- In each cylinder of a press brake the piston lands on a nut, which sets the bend depth. This screw holds and moves that nut.
- Datum: top of the barrel, heights upward.
- Nut: M85x4, 70 high, kept from turning; it travels 120, between -335 and -145.
- The barrel has a 90 mm bore with a lip seal at -30 to -22. The screw goes in from above.
- Bronze thrust washer, 102 x 130, its top at 6.
- Worm wheel: bore 40, from 51 to 81, key 12 x 8 x 25. A thrust bearing of bore 40 lies on it up to 100, then a 40 mm bush up to 131.
- Loads: the landing piston pulls down with 402 kN. Before that, oil at 210 bar lifts the screw with 134 kN.
- It is turned only without load, and must not turn by itself.
- Two per machine, 600 a year.

The screw is a tie rod that can be turned. The piston hangs 402 kN on its thread, and a collar passes the pull to the barrel.

- **Thread:** 200 long, for 120 of travel and the 70 mm nut. It carries 78 N/mm², and the 79.5 mm waist above it 402 000 / 4964 = 81. Its slope is only 0.9°, so it holds by itself.
- **Shank:** 90 mm, thicker than the thread, which therefore passes the seal on the way in.
- **Collar:** 130 across and 32 thick. The fillet under it has a radius of 5 and still fits inside the washer's 102 bore.
- **Upper end:** a shoulder at 51 presses up on the wheel, and so on the bearing, when the oil lifts.

It is turned from quenched and tempered 42CrMo4 and nitrided against wear; shank and seats are then ground between centres. One weakness stays: landing at full force every time swings the thread's stress by ±39 N/mm², against an estimated limit of ±40.

CAD program (CadQuery, mm):

```python
"""Stop screw. Its origin is level with the top of the barrel. The piston pulls its collar onto the thrust washer; against the oil's lift the thrust bearing on the worm wheel holds it there, without play."""

import cadquery as cq

TIGHT = 0.02
RUNNING = 0.06
CENTRE_R, CENTRE_DEPTH = 2.3, 4  # centre hole of 60 degrees
RAM_DOWN = 20
RAM_EAR = 1385
BARREL_Z = 1535
BARREL_H = 495
PISTON_Z = RAM_EAR + 10
PISTON_L = 440
RING_L = 50
THRUST_D = 130
THRUST_T = 10
THRUST_SINK = 4
STOP_THREAD = 85
STOP_THREAD_L = 200
STOP_WAIST = 79.5
STOP_SHANK = 90
NUT_H = 70
NUT_Z = PISTON_Z + PISTON_L - RING_L - RAM_DOWN - NUT_H
BARREL_TOP = BARREL_Z + BARREL_H
STOP_TIP = NUT_Z + 2 - BARREL_TOP
WHEEL_W = 30
WHEEL_Z = 66
WHEEL_BORE, STOP_NECK, STOP_COLLAR, STOP_COLLAR_T, STOP_HUB, STOP_JOURNAL, STOP_END = 40, -58, THRUST_T - THRUST_SINK, 32, 95, 88, 125
STOP_FILLET = 5

seat, neck, rim, top = WHEEL_Z - WHEEL_W / 2, STOP_TIP + STOP_THREAD_L, THRUST_D / 2, STOP_COLLAR + STOP_COLLAR_T
r, crest, waist, hub = (d / 2 for d in (STOP_SHANK - RUNNING, STOP_THREAD, STOP_WAIST, STOP_HUB))
journal, small = ((WHEEL_BORE + fit) / 2 for fit in (-RUNNING, TIGHT))

corners = [
    (0, STOP_TIP + CENTRE_DEPTH), (CENTRE_R, STOP_TIP), (crest - 4, STOP_TIP), (crest, STOP_TIP + 4),
    (crest, neck), (waist, neck + 10), (waist, STOP_NECK - 20), (r, STOP_NECK),
    (r, STOP_COLLAR), (rim - 1, STOP_COLLAR), (rim, STOP_COLLAR + 1), (rim, top - 1), (rim - 1, top),
    (hub, top), (hub, seat - 1), (hub - 1, seat), (small, seat),
    (small, STOP_JOURNAL - 1), (journal, STOP_JOURNAL), (journal, STOP_END - 1), (journal - 1, STOP_END),
    (CENTRE_R, STOP_END), (0, STOP_END - CENTRE_DEPTH),
]
profile = cq.Sketch().polygon([*corners, corners[0]])
for u, v, radius in [(waist, STOP_NECK - 20, 20), (r, STOP_COLLAR, STOP_FILLET), (hub, top, 3), (small, seat, 0.8)]:
    profile = profile.reset().vertices(cq.selectors.NearestToPointSelector((u, v, 0))).fillet(radius)
profile.reset()

screw = cq.Workplane("XZ").placeSketch(profile).revolve(360, (0, 0, 0), (0, 1, 0))

# keyed shaft 40
keyway = cq.Workplane("XZ", origin=(0, 15, WHEEL_Z)).slot2D(25, 12, 90).extrude(-6)

result = screw.cut(keyway)
```
